We need the latch hood for a drop-out fuse. It holds a contact blade until the blade sinks or a lineman lifts the hood.

All sizes run from its pivot, a 5 mm rivet through support lugs 34 mm wide overall. The closed blade is 12 mm wide. Its outward face is 47.1 mm outward and its top 1.7 mm below the pivot. Hold that face against 60 N. The blade arrives from outside, up to 6 mm off centre, and must latch by itself.

A step 40 mm wide, 10.5 mm below the pivot and 11 to 18 mm outward, stops the hood when down. Behind the pivot, a bar 7.5 mm below it can stop the lift. A spring leg lies 7.5 mm above the pivot, reaches 13.5 mm back and gives 1.4 Nm. Screw heads underneath reach 23 mm above the pivot.

The stick pushes up with at most 150 N, 75 mm outward. Sleet must stay off the contact below. Yearly need: 20,000.

Catch, lead-in, roof and lift stop all belong on one moving piece. Investment casting in brass CC754S forms them together with 2.5 mm walls, and only the 5.2 mm pivot hole is drilled.

The catch reaches 4.5 mm below the blade's top. The blade bears at most 6.2 mm below the pivot, so it lifts the hood with no more than 60 × 6.2 = 372 Nmm, and the spring's 1.4 Nm keeps it down.

Outside the catch, a ramp lets the arriving blade raise the hood. Wedges on the side walls narrow the way from 35 to 20 mm and lead the blade to the middle. The front sweeps up into a bill for the stick.

A tail 33 mm long meets the bar after 16°. The catch has then risen 13 mm and clears the blade by 8.5 mm. A full push loads the tail with 150 × 75/33 = 340 N, so it thickens from 2.5 mm at its tip to 7.5 mm near the hood.

CAD program (CadQuery, mm):

```python
"""Hood."""

import cadquery as cq

POST_L = 306
PAD_T = 2
FOOT_H = 4
PLATE_T = 6
PIVOT_HOLE = 5.2
ARM_COIL_WIRE, ARM_COIL_RADIUS = 1.2, 3.9
HOOD_COIL_WIRE, HOOD_COIL_RADIUS = 3, 6
LEDGE = ARM_COIL_RADIUS + ARM_COIL_WIRE / 2  # from a pivot to the faces that its spring's legs lie on
HOOD_LEDGE = HOOD_COIL_RADIUS + HOOD_COIL_WIRE / 2
TRUNNION_AT = (110, -21)
TILT = 8
UPPER_L = 27
UPPER_Z = 275
HUB_AT = (-29, -9)
PIVOT_AT = (-53, UPPER_L + LEDGE)
BLADE_BACK = -17
BLADE_TOP = 35
HOOD_AT = (66, PLATE_T + HOOD_LEDGE)
REST_H = 3
HOOD_W, HOOD_T, HOOD_EDGE_R, HOOD_TAIL_L, HOOD_TAIL_W, HOOD_TAIL_Z = 40, 2.5, 10, 33, 22, 1.5
HOOD_TAIL = [(-HOOD_TAIL_L, HOOD_TAIL_Z), (-14.5, HOOD_TAIL_Z), (-14.5, HOOD_LEDGE), (-9, HOOD_LEDGE), (-9, 21), (-16, 9),
             (-HOOD_TAIL_L, HOOD_TAIL_Z + HOOD_T, 1.5)]
CREST = [(-40, -35, 12), (110, -35, 12), (110, 43, 12), (53, 0, 33), (-1, 39, 12)]
SKIRT_Z = REST_H - HOOD_AT[1]
SKIRT = [(-40, HOOD_TAIL_Z), (-14, HOOD_TAIL_Z, 2), (-14, SKIRT_Z, 3), (70, SKIRT_Z, 36), (82.5, 20)]
OVERLAP = 4.5  # of the catch on the blade
FUNNEL = [(38, 20), (42, 10, 2), (52, 10, 2), (76, 20)]  # seen from above: a wedge on each wall leads the blade to the catch


def at(point):
    return cq.Location((point[0], 0, point[1]))


def side_view(place):
    x, _, z = place.toTuple()[0]
    return x, z


POST = at((0, FOOT_H + PAD_T))
SUPPORT = POST * at((0, POST_L + PAD_T + FOOT_H))
HOOD = SUPPORT * at(HOOD_AT)
CARRIER = at(TRUNNION_AT) * cq.Location((0, 0, 0), (0, 1, 0), TILT) * at(HUB_AT).inverse
ARM_ON_CARRIER = at((0, UPPER_Z)) * at(PIVOT_AT)
PIVOT = CARRIER * ARM_ON_CARRIER
PIVOT_X, PIVOT_Z = side_view(PIVOT)


def slab(corners, width, plane="XZ"):
    """Extrudes a polygon with rounded corners evenly about the middle plane."""
    base = cq.Workplane(plane).workplane(offset=-width / 2)
    body = base.polyline([corner[:2] for corner in corners]).close().extrude(width)
    for x, y, radius in [corner for corner in corners if len(corner) == 3]:
        middle = base.plane.toWorldCoords((x, y, width / 2)).toTuple()
        body = body.edges(cq.selectors.NearestToPointSelector(middle)).fillet(radius)
    return body


def hood_body(inset):
    """The hood's outer form, or the same so much further in."""
    width = HOOD_W - 2 * inset
    body = slab(CREST, width)
    if inset:
        body = body.faces(">Y").wires().toPending().offset2D(-inset).extrude(width, combine=False)
    return body.faces("|Y").edges().fillet(HOOD_EDGE_R - inset)


machined = True

x, z = side_view(HOOD.inverse * at((PIVOT_X + BLADE_BACK, PIVOT_Z + BLADE_TOP - OVERLAP)))
catch = slab([(x, z + 30), (x, z), (x + 2, z, 2), (x + 15, z + 6, 10), (x + 32, z + 30)], HOOD_W)  # catch and ramp
funnel = slab(FUNNEL, 2 * HOOD_W, "XY")
room = hood_body(HOOD_T).cut(catch).cut(funnel).cut(funnel.mirror("XZ"))

part = (
    hood_body(0)
    .cut(room)
    .intersect(slab([*SKIRT, (70, 40), (-40, 40)], 2 * HOOD_W))
    .union(slab(HOOD_TAIL, HOOD_TAIL_W))
)
if machined:
    part = part.cut(cq.Workplane("XZ").circle(PIVOT_HOLE / 2).extrude(HOOD_W, both=True))

result = part
```
